A three-pole 400 V motor contactor for indoor cabinets, built 300,000 times a year, needs one housing for its main contacts, at most 45 mm wide, that separates the poles against 6 kV and takes 0.8 Nm and a 60 N wire pull at each terminal. In mm from the panel (z) and the centre lines (x across, y up), six contact plates, 10.6 x 1.2, slide in from the ends with screws at x = 0 and ±14, y = ±30 and fronts at z = 46.5; a 39.2 x 6 carrier moves 5 back from its stop at z = 59.5, behind an 18 x 6 push-piece. The base snaps in by tongues at x = ±20 to 21.1, the coil is held down at z = 38.1, end shrouds bring 1.2 thick baffles at x = ±7, and the auxiliary housing and its screws sit in front of z = 61, from where two coil strips run back at x = 19.8 to 20.8, y = ±19.2. At its back the carrier widens to a 35.6 x 47.2 screen, whose front is at z = 44.8 at rest. The shrouds clip in behind the front wall at x = ±14, y = ±15.3. The auxiliary housing hooks in at x = ±19.4 to 20.6, y = ±6.5 to 11; its screws are at x = -5.25, 5.25 and 15.75, y = ±19.2, and its 1.5 thick partitions at x = 0 and ±10.5. The push-piece carries the bridge of a normally closed (NC) contact, 4.6 x 17 at x = 5.25, which comes back to z = 60.9 with its spring behind it.

At 14 mm pitch the 10.6 mm plates lie only 3.4 mm apart, while 6 kV needs 5.5 mm of air, so walls have to lengthen the path. A 1.7 mm barrier parts neighbouring arc chambers. Between the terminals, two walls leave a 1.6 mm slot for the shroud's baffle.

Each contact is driven into a groove 0.05 mm lower than the plate is thick, up to a back wall that also stops the wires. A 3.7 mm hole behind it takes the end of the screw, so a 60 N pull doesn't rest on the plate's grip alone. Hollow bosses do the same for the front screws. The carrier slides in a 39.7 x 6.5 mm guide and stops on the 1.5 mm front wall.

I mould it in PA6-GF30 V0: glass for stiffness round the pressed-in plates, V0 because arcs burn beside it. The back is open for the core, and end slides form the terminal chambers. Two studs are heat-staked over the coil strips.

The model, in build123d:

```python
"""Power housing."""

from build123d import *

WALL, SKIN, THIN, DRAFT = 1.5, 1.3, 1.2, 0.5
PLAY, FIT, BARB = 0.25, 0.1, 0.5
SLACK = 0.2  # under a catch, so that it closes within the tolerances
RIDGE = 0.2  # what the draft adds where two slides meet
WIDTH, HEIGHT, OVER_EARS = 45, 70.5, 77
END = HEIGHT / 2
INSIDE = 21.25
STEP_Z = 35.6
SEAM_Z = 41
BODY_Z = 61
STEP_Y, NOTCH_W, NOTCH_Z = 29.7, 5, 47
TONGUE_X = (19.9, 21.1)
TONGUE_Z = 48.5
SNAP_Y = (6.5, 11)
SNAP_Z = (44.5, 46.5)
CORE_Z, CORE_H, ARMATURE_H = 6.9, 15, 16.7
GAP = 3.5
WIPE = 1.5
STROKE = GAP + WIPE
ARMATURE_Z = CORE_Z + CORE_H + STROKE + ARMATURE_H
STOP_Y = (0.8, 5.8)
STOP_Z = 38.1
STUD_RIM = 0.4
STUD_H = 0.6
COLLAR_H = 1.1
PINCH = 0.05
POLES, MAIN_Y, MAIN_Z = (-14, 0, 14), 30, 46.5
BARRIER_X = POLES[2] / 2
MAIN_T = 1.2
MAIN_ARM = 7
MAIN_WING = 10.6
MAIN_STOP = 25.3
MAIN_TIP_D = 4.5
MAIN_TIP_H = 0.8
ROOF_Z, ROOF_Y, SEAT_Z = BODY_Z - WALL, MAIN_STOP, MAIN_Z - MAIN_T
COLLAR_Z, SHANK_HOLE = SEAT_Z - COLLAR_H - FIT, 3.7
BLOCK_Y, FLOOR_Z, CHAMBER, SLOT_W = (24, END - WALL), COLLAR_Z - WALL, 9.4, 1.4
BARRIER_W = 1.7
PILLAR_W = 4.4
PILLAR_Y = 32.7
DUCT_X, DUCT_W = 19.2, 3
HOOK_SPAN = (19.4, 20.6)
AUX_PITCH, AUX_Y, AUX_Z = 10.5, 19.2, 67.2
NO_X, NC_X, COIL_X = WAYS = [AUX_PITCH * k for k in (-0.5, 0.5, 1.5)]
AUX_T = 1
AUX_ARM = 4.6
PARTITIONS = (-AUX_PITCH, 0, AUX_PITCH)
COMB_Y = (9.4, 11.4)
COIL_PLATE, TAIL_W, TAIL_L, TAIL_STUD = (8.4, 6.6), 6.8, 13.7, 2.2
TAIL_X = (TAIL_W - COIL_PLATE[0]) / 2
CLIP_X = 14
CLIP_W = 3.4
CLIP_T = 1.1
SHROUD_CLIP = 10
BAR = 6
CARRIER_X = 19.6
PUSH_X = 9
TRAY_Z = ARMATURE_Z + THIN
FRONT = (0, 0, 1)
BACK = (0, 0, -1)
DOWN = (0, -1, 0)
SIDES, ENDS, CORNERS = [Plane.YZ], [Plane.XZ], [Plane.YZ, Plane.XZ]
STANDING = (Align.CENTER, Align.CENTER, Align.MIN)
CUT = Mode.SUBTRACT


def span(size, middle=0):
    return size if isinstance(size, tuple) else (middle - size / 2, middle + size / 2)


def feature(sketch, plane, depth, draft=0, mirrors=(), mode=Mode.ADD):
    """Extrudes a sketch from a plane, drafts its walls, and mirrors it."""
    solids = extrude(sketch, depth, dir=FRONT, mode=Mode.PRIVATE).solids()
    if draft:
        solids = [solid.draft(solid.faces().sort_by(Axis.Z)[1:-1], Plane.XY, draft) for solid in solids]
    solids = [plane * solid for solid in solids]
    for about in mirrors:
        solids += [solid.mirror(about) for solid in solids]
    add(solids, mode=mode)


def pad(x, y, z, way=None, mirrors=(), r=0, draft=DRAFT, mode=Mode.ADD):
    """A rectangular boss that narrows along `way`, or has no draft without one."""
    low, high = (Vector(corner) for corner in zip(span(x), span(y), span(z)))
    size, along = high - low, Vector(way or FRONT)
    depth = abs(size.dot(along))
    plane = Plane((low + high - along * depth) / 2, z_dir=along)
    with BuildSketch(mode=Mode.PRIVATE) as outline:
        Rectangle(abs(size.dot(plane.x_dir)), abs(size.dot(plane.y_dir)))
        if r:
            fillet(outline.vertices(), r)
    feature(outline.sketch, plane, depth, draft if way else 0, mirrors, mode)


def pocket(*sizes, **words):
    pad(*sizes, **words, mode=CUT)


def rib(axis, reach, points, mirrors=(), mode=Mode.ADD):
    """A section of (y, z), (x, z) or (x, y) points, run along the axis X, Y or Z."""
    start, stop = span(reach)
    plane = {"X": Plane.YZ.offset(start), "Y": Plane.XZ.offset(-stop), "Z": Plane.XY.offset(start)}[axis]
    with BuildSketch(mode=Mode.PRIVATE) as section:
        Polygon(*points, align=None)
    feature(section.sketch, plane, stop - start, 0, mirrors, mode)


def studs(diameter, grip, staked):
    """Studs that are heat-staked over a strip."""
    head = diameter + 2 * STUD_RIM
    Cylinder(diameter / 2, grip + STUD_H * (1 if staked else (head / diameter) ** 2), align=STANDING)
    if staked:
        with Locations((0, 0, grip)):
            Cylinder(head / 2, STUD_H, align=STANDING)


staked = True

with BuildPart() as housing:
    pad(WIDTH, HEIGHT, (STEP_Z + PLAY, BODY_Z), FRONT)
    fillet(housing.faces().sort_by(Axis.Z)[-1].edges().filter_by(Axis.Y), 0.5)
    pocket(2 * INSIDE, 2 * BLOCK_Y[0], (STEP_Z, ROOF_Z), FRONT)
    pocket(2 * INSIDE, OVER_EARS, (STEP_Z, FLOOR_Z), FRONT)
    pocket(WIDTH + 1, 2 * (STEP_Y + PLAY), (STEP_Z, SEAM_Z + SLACK), FRONT)
    pocket(WIDTH + 1, NOTCH_W, (SEAM_Z, NOTCH_Z), FRONT)
    # seats for the shrouds
    pocket(2 * (INSIDE - FIT), (BLOCK_Y[1], END), (STEP_Z, BODY_Z), None, ENDS)
    pocket(2 * (INSIDE - FIT), (ROOF_Y, END), (ROOF_Z - RIDGE, BODY_Z + 1), DOWN, ENDS)
    # phase barriers, carrier guides with the bobbin's stops, and the ducts of the coil strips
    pad(span(BARRIER_W, BARRIER_X), (BAR / 2 + PLAY, BLOCK_Y[0] + 1), (TRAY_Z + 0.3, ROOF_Z), BACK, CORNERS)
    pad(span(WALL, BARRIER_X), (BLOCK_Y[0] + 0.5, BLOCK_Y[1] - FIT), (STEP_Z + PLAY, FLOOR_Z), BACK, CORNERS)
    pad(span(PILLAR_W - 0.6, BARRIER_X), (BLOCK_Y[0] + 0.5, BLOCK_Y[1] - FIT), (FLOOR_Z - THIN, FLOOR_Z), BACK, CORNERS)
    guide, guide_end = CARRIER_X - 1.4, TONGUE_Z + 2 * PLAY
    pad((guide, INSIDE + PLAY), 2 * STOP_Y[1], (guide_end, ROOF_Z), BACK, SIDES)
    pad((guide + FIT, TONGUE_X[0] - FIT), (BAR / 2 + 0.4, STOP_Y[1] - FIT), (STOP_Z, guide_end), BACK, CORNERS)
    pocket(2 * (CARRIER_X + PLAY + FIT), BAR + 2 * (PLAY + FIT), (NOTCH_Z, ROOF_Z), FRONT)
    pad((DUCT_X - 1.1, INSIDE + PLAY), (AUX_Y - 3.2, BLOCK_Y[0] + 0.4), (SEAM_Z, ROOF_Z), BACK, ENDS)
    middle = (SEAM_Z + BODY_Z) / 2
    pocket((DUCT_X, INSIDE - FIT), span(DUCT_W, AUX_Y), (middle, BODY_Z), BACK, ENDS)
    pocket((DUCT_X, INSIDE - FIT), span(DUCT_W, AUX_Y), (SEAM_Z, middle), FRONT, ENDS)
    # aprons close the arc chambers round the carrier's screen, and a sleeve parts them from the NC spring
    pad(2 * (INSIDE - 0.4), (BLOCK_Y[0], MAIN_STOP), (ARMATURE_Z - STROKE, FLOOR_Z), BACK, ENDS)
    pad(2 * BARRIER_X, (BAR / 2 + PLAY, BAR / 2 + WALL), (ROOF_Z - STROKE, ROOF_Z), BACK, ENDS)
    # terminal chambers with grooves for the fixed contacts; only arm and tip pass the back wall, which stops the wires
    wall = (BLOCK_Y[0] - 0.4, MAIN_STOP)
    pocket(span(CLIP_W + 2 * PLAY, CLIP_X), wall, (ROOF_Z - CLIP_T - BARB - SLACK, ROOF_Z), None, CORNERS)
    for x in POLES:
        pocket(span(CHAMBER, x), (MAIN_STOP, END), (SEAT_Z - RIDGE, ROOF_Z + FIT), DOWN, ENDS)
        pocket(span(MAIN_WING, x), (MAIN_STOP, END), (SEAT_Z, MAIN_Z - PINCH), None, ENDS)
        pocket(span(MAIN_ARM + FIT, x), wall, (SEAT_Z, MAIN_Z - PINCH), None, ENDS)
        pocket(span(MAIN_TIP_D + 2 * FIT, x), wall, (SEAT_Z, MAIN_Z + MAIN_TIP_H + FIT), None, ENDS)
        pocket(span(5.2, x), (MAIN_Y - 2.6, END), (COLLAR_Z, SEAT_Z), None, ENDS)
        # the screw's shank pins its contact against the pull of a wire
        with Locations((x, MAIN_Y, FLOOR_Z), (x, -MAIN_Y, FLOOR_Z)):
            Cylinder(SHANK_HOLE / 2, WALL, align=STANDING, mode=CUT)
    # the shrouds' baffles lie between double walls; the last slots take none, and only thin the side walls
    pocket(span(THIN + 0.4, BARRIER_X), (MAIN_STOP, END), (FLOOR_Z, BODY_Z), DOWN, CORNERS)
    pocket(span(PILLAR_W + 0.6, BARRIER_X), (PILLAR_Y - SLACK, END), (STEP_Z, BODY_Z), None, CORNERS)
    pocket((INSIDE - FIT - SLOT_W, INSIDE - FIT), (MAIN_STOP, END), (MAIN_Z + WALL, ROOF_Z - WALL), DOWN, CORNERS)
    # bosses that pin the auxiliary screws and seat the coil terminals
    for x in WAYS:
        with BuildSketch(mode=Mode.PRIVATE) as boss, Locations((x, AUX_Y)):
            Circle(SHANK_HOLE / 2 + SKIN)
        height = AUX_Z - AUX_T - COLLAR_H - BODY_Z - (0 if x == COIL_X else FIT)
        feature(boss.sketch, Plane.XY.offset(BODY_Z), height, DRAFT, ENDS)
        with Locations((x, AUX_Y, BODY_Z), (x, -AUX_Y, BODY_Z)):
            Cylinder(SHANK_HOLE / 2, height, align=STANDING, mode=CUT)
    # posts for the coil strips' tails and combs for the partitions take the screws' torque
    x, y = COIL_X + TAIL_X, AUX_Y - TAIL_L
    pad(span(TAIL_W, x), span(TAIL_STUD + 0.6, y), (BODY_Z, AUX_Z - AUX_T), FRONT, ENDS)
    with Locations((x, y, AUX_Z - AUX_T), (x, -y, AUX_Z - AUX_T)):
        studs(TAIL_STUD, AUX_T, staked)
    pad(2 * (AUX_PITCH + 3), COMB_Y, (BODY_Z, BODY_Z + THIN), FRONT, ENDS)
    for x in PARTITIONS:
        pocket(span(WALL, x), COMB_Y, (BODY_Z, BODY_Z + THIN), None, ENDS)
    # windows in the front wall, a recess for the NC bridge, and barbs for the base
    pocket(span(AUX_ARM + 1, NC_X), 2 * COMB_Y[0] - 0.6, (BODY_Z - 0.5, BODY_Z))
    pocket(2 * (PUSH_X + PLAY), BAR + 2 * PLAY, (ROOF_Z, BODY_Z))
    pocket(span(CLIP_W + 2 * PLAY, CLIP_X), (ROOF_Y - SHROUD_CLIP - 2, ROOF_Y - SHROUD_CLIP + FIT), (ROOF_Z, BODY_Z), None, CORNERS)
    rib("Y", SNAP_Y, [(INSIDE + PLAY, SNAP_Z[0] - 0.4), (INSIDE + PLAY, SNAP_Z[1]), (TONGUE_X[1] - BARB, SNAP_Z[1]),
                      (TONGUE_X[1] - BARB, SNAP_Z[1] - 0.6)], CORNERS)
    pocket((HOOK_SPAN[0] - FIT, INSIDE + FIT), (SNAP_Y[0] - PLAY, SNAP_Y[1] + PLAY), (SNAP_Z[1], BODY_Z), BACK, CORNERS)

result = housing.part
```
